- Surrounds the spinning blades under a robotic mower, lets grass in, and lifts the floating cutter (about 11 N) over roots and stones.
- Datum: spindle axis at blade height; x forward, z up, mm.
- Blades sweep a radius of 100. The hub flange on the spindle is 28 across.
- Hangs from a motor cup: underside at z 22, 81.6 across, 3.9 screws from below on a 34 radius at 0°, 120° and 240°.
- Housing ahead: face at x 112; recesses reach x 118 within y ±60 and x 140 within y ±26.
- Casters behind: each sweeps a radius of 62 round (−157, ±80).
- Battery hatch above the rear, from x −102 back and within y ±58: its underside comes down to z 18 when the cutter is at its highest.
- From front and rear, a 12 mm test finger must not pass through to the blades.
- The drive can push with 58 N steadily and 117 N at its peak. Stones, wet clippings, frost. 30,000 a year.

Stones will hit this part, so it should give rather than crack: polypropylene, 2.5 mm thick and 4 mm at the rear, moulded in one piece. It must be an impact copolymer, as the plain homopolymer turns brittle near 0 °C. The hem lies 4 mm below the blades, and the wall keeps 7 mm outside their tips, or 5 mm at the rear.

Eleven slots at a pitch of 15 mm run through the front, and five of them, at y 0, ±15 and ±75, through the rear as well. They are 9 mm wide at the top and 10.4 mm at the hem, which lets grass in, stops a 12 mm finger and gives the mould its draft.

Each tooth between them would be weak alone, so a skid ties it to the roof. The skids rise outward at 35°. With a friction of 0.3, lifting 11 N takes a push of 11 × tan(35° + 17°), about 14 N, well within the drive's 58 N.

Skid lengths follow the neighbours. In front the middle ones reach 137 mm into the deep recess and the outer ones 108 mm. Behind, they are cut back so that the casters pass more than 4 mm clear. That leaves no room for a skid at y ±52.5, and room for under 2 mm of one at y ±37.5. A bare tooth there, 6 × 2.5 mm at its root and 13 mm long, would yield at 6 × 2.5² / 6 × 25 MPa / 13, about 12 N at its hem, so a stone met in reverse could bend it into the blades. The rear is therefore closed at y ±30, ±45 and ±60, where slots would leave such teeth. That alone is not enough: a stone's push spreads in the wall to about twice its arm, so at 2.5 mm the wall would yield at 2.5² / 3 × 25 MPa, about 52 N, less than the drive's steady 58 N. So between the outermost slots the rear wall is 4 mm thick, and so is the roof from there to x −48, which is at least the outer 30 mm of it above the closed wall. They take 4² / 3 × 25 MPa, about 133 N, more than the drive's peak of 117 N. The extra thickness lies inside, and the wall still keeps over 5 mm outside the blades' tips. All this adds about 15 g, little beside the cutter's 11 N, but 4 mm takes (4 / 2.5)², about 2.6 times as long to cool in the mould. As the spread is a rule of thumb, a push of 117 N at the hem of the first mouldings must confirm it. The closed wall has no ramp, so in reverse a stone there stops the mower instead of lifting the cutter. A low collar centres the shield on the cup.

The part in build123d (millimetres):

```python
"""Blade shield."""

import math
from build123d import *

DRAFT = 1
CLEAR = 4.4
ARMS = (0, 120, 240)
SHIELD_R, SHIELD_WALL, SHIELD_SCREW_R, SHIELD_HEM_Z = 109, 2.5, 34, -4
COMB_PITCH, COMB_SLOT, SKID_ANGLE, SKID_T = 15, 9, 35, 2.6
SKID_REACH = [(137, 121), (135, 121), (115,), (115,), (109, 91), (108, 84)]  # ahead and behind, from the middle outward; housing and casters limit them, and leave two places on each side behind without one
REAR_CLOSED = (2, 3, 4)  # slots, counted from the middle, that would leave bare teeth behind
REAR_WALL, REAR_ROOF_X = 4, -48  # the rear wall, and the roof from there to this x, withstand a stone met in reverse
CUP_Z = 22
CUP_R = 42


def tan(degrees):
    return math.tan(math.radians(degrees))


def polar(r, degrees, at=(0, 0)):
    return at[0] + r * math.cos(math.radians(degrees)), at[1] + r * math.sin(math.radians(degrees))


def post(at, d, root, tip, draft=DRAFT):
    """A drafted round along z, d across at its tip and wider toward its root."""
    plane, h = Plane((at[0], at[1], root), z_dir=(0, 0, tip - root)), abs(tip - root)
    return Solid.make_cone(d / 2 + h * tan(draft), d / 2, h, plane) if draft else Solid.make_cylinder(d / 2, h, plane)


def bore(at, d, z0, z1):
    return post(at, d, z0, z1, 0)


def rib(a, b, t, root, tip, draft=0.5):
    """A drafted rib from a to b, t thick at its tip."""
    length, h = math.dist(a[:2], b[:2]), abs(tip - root)
    grow = h * tan(draft)
    with BuildPart() as wedge:
        with BuildSketch(Plane.XY.offset(root)):
            Rectangle(length + 2 * grow, t + 2 * grow)
        with BuildSketch(Plane.XY.offset(tip)):
            Rectangle(length, t)
        loft(ruled=True)
    return wedge.part.solid().rotate(Axis.Z, math.degrees(math.atan2(b[1] - a[1], b[0] - a[0]))).translate(((a[0] + b[0]) / 2, (a[1] + b[1]) / 2, 0))


def turned(profile):
    """A solid of revolution about z from (r, z) points."""
    with BuildPart() as round_part:
        with BuildSketch(Plane.XZ):
            Polygon(*profile, align=None)
        revolve(axis=Axis.Z)
    return round_part.part.solid()


SHIELD_SCREWS = [polar(SHIELD_SCREW_R, a) for a in ARMS]


def shield_body(depth):
    hem = SHIELD_HEM_Z - depth
    return turned([(0, hem), (SHIELD_R + 0.6 - depth, hem), (SHIELD_R - depth, 12 - depth / 2), (SHIELD_R - 4 - depth / 2, 16 - depth), (58, CUP_Z - depth), (0, CUP_Z - depth)])


def shield_slots():
    """Comb slots ahead and behind, through which the grass reaches the blades; some are closed behind."""
    reach = len(SKID_REACH) - 1
    return [rib((0 if abs(k) in REAR_CLOSED else -SHIELD_R - 5, k * COMB_PITCH), (SHIELD_R + 5, k * COMB_PITCH), COMB_SLOT, SHIELD_HEM_Z - 2, 9, 3) for k in range(-reach, reach + 1)]


def thick_rear():
    """The room between the outermost slots behind, in which wall and roof are thicker."""
    return rib((-SHIELD_R - 5, 0), (REAR_ROOF_X, 0), 2 * (len(SKID_REACH) - 1) * COMB_PITCH, CUP_Z, SHIELD_HEM_Z - 5)


def under_skids():
    """The cone that rises outward from the shield's hem."""
    r, out = SHIELD_R + 1.2, 200
    return turned([(0, -60), (r + out, -60), (r + out, SHIELD_HEM_Z + out * tan(SKID_ANGLE)), (r, SHIELD_HEM_Z), (0, SHIELD_HEM_Z)])


# A skid on each tooth ties it to the roof, and lifts the cutter over a root or stone
skids = [rib((way * math.sqrt(begin**2 - y * y), side * y), (way * reach, side * y), SKID_T, SHIELD_HEM_Z - 1, top) for k, reaches in enumerate(SKID_REACH) for y in [(k + 0.5) * COMB_PITCH]
         for way, reach, begin, top in zip((1, -1), reaches, (84, 104), (18, 15.5)) for side in (1, -1)]
with BuildPart() as shield:
    add([shield_body(0), post((0, 0), 2 * CUP_R + 2.6, CUP_Z - 1, CUP_Z + 3), *(skid - under_skids() for skid in skids)])
    add([shield_body(SHIELD_WALL) - thick_rear(), shield_body(REAR_WALL), post((0, 0), 2 * CUP_R - 1.6, CUP_Z + 4, CUP_Z, 3), bore((0, 0), 52, 10, 30), *shield_slots(), *(bore(at, CLEAR, 10, 30) for at in SHIELD_SCREWS)], mode=Mode.SUBTRACT)

result = shield.part
```
